An ATV voltage regulator's die-cast aluminium housing is open towards the vehicle frame and needs a cover, flush with its rim, that holds potting resin (1.6 g/cm³) during the pour and stays tight through mud, washing and 128 °C. From the midpoint between the two bolt axes, at y ±39.5 mm, the cover's seat runs from x -37.8 to the housing's open front at x 39, within y ±44.8, with R3.3 rear corners; from each side juts a boss 12.8 mm wide, ending in R6.4 round the bolt axis, with R4.3 at its foot, which bears on the frame under an M6 bolt tightened to 12 N m. The ledge, at least 2.3 mm wide, lies 1.65 mm below the rim and has pips 0.15 mm high; resin is poured through the front, up to x 38, with the housing on its back, 200,000 times a year.

On the pips, 1.5 mm sheet comes out flush, with 0.15 mm of adhesive under it. A flat outline suits blanking from coil at 200,000 a year. Aluminium 5052-H32 expands nearly as the housing does; steel would differ by about 0.1 mm across the width at 128 °C and strain the adhesive.

The outline keeps 0.3 mm of play to the seat, which leaves 2 mm of overlap on the ledge for the bond. Notches of R6.7 let the bosses meet the frame directly. Each bolt pulls about 12 / (0.2 x 0.006) = 10 kN, which must not pass through sheet and adhesive.

The plate runs to x = 39, 1 mm past the resin level, so it forms one wall of the pouring mouth. Resin 73.5 mm deep presses with 1600 x 9.81 x 0.0735 = 1.2 kPa. Over the 85 mm span that bows the plate by about 0.04 mm, so it needs no stiffening beads.

The model, in OpenSCAD:

```openscad
// Base plate.

$fn = 96;

FRONT = 39;
BOLT_PITCH = 79;
PLATE_BACK = -37.5;
PLATE_WIDTH = 89;
PLATE_T = 1.5;
PLATE_R = 3;
PLATE_FRONT_R = 0.8;
BOSS_R = 6.7;
BOSS_BLEND = 4;

// A rectangle from x0 to x1, centred on y = 0.
module span(x0, x1, width) {
    translate([x0, -width / 2])
        square([x1 - x0, width]);
}

// A rectangle with its own corner radius at the back and at the front.
module rounded(back, front, width, back_r, front_r) {
    hull()
        for (side = [1, -1]) {
            translate([back + back_r, side * (width / 2 - back_r)])
                circle(back_r);
            translate([front - front_r, side * (width / 2 - front_r)])
                circle(front_r);
        }
}

// A strip with a notch round each bolt boss, the mouths blended.
module notched(back, front, width, notch_r, blend_r) {
    offset(r = blend_r)
        offset(delta = -blend_r)
            difference() {
                span(back, front, width);
                for (side = [1, -1])
                    hull()
                        for (y = [BOLT_PITCH / 2, BOLT_PITCH * 3 / 2])
                            translate([0, side * y])
                                circle(notch_r);
            }
}

module plate_outline() {
    intersection() {
        rounded(PLATE_BACK, FRONT, PLATE_WIDTH, PLATE_R, PLATE_FRONT_R);
        // The strip runs past both ends, so only the notch mouths are blended.
        notched(PLATE_BACK - 2 * BOSS_BLEND, FRONT + 2 * BOSS_BLEND,
                PLATE_WIDTH, BOSS_R, BOSS_BLEND);
    }
}

linear_extrude(PLATE_T)
    plate_outline();
```
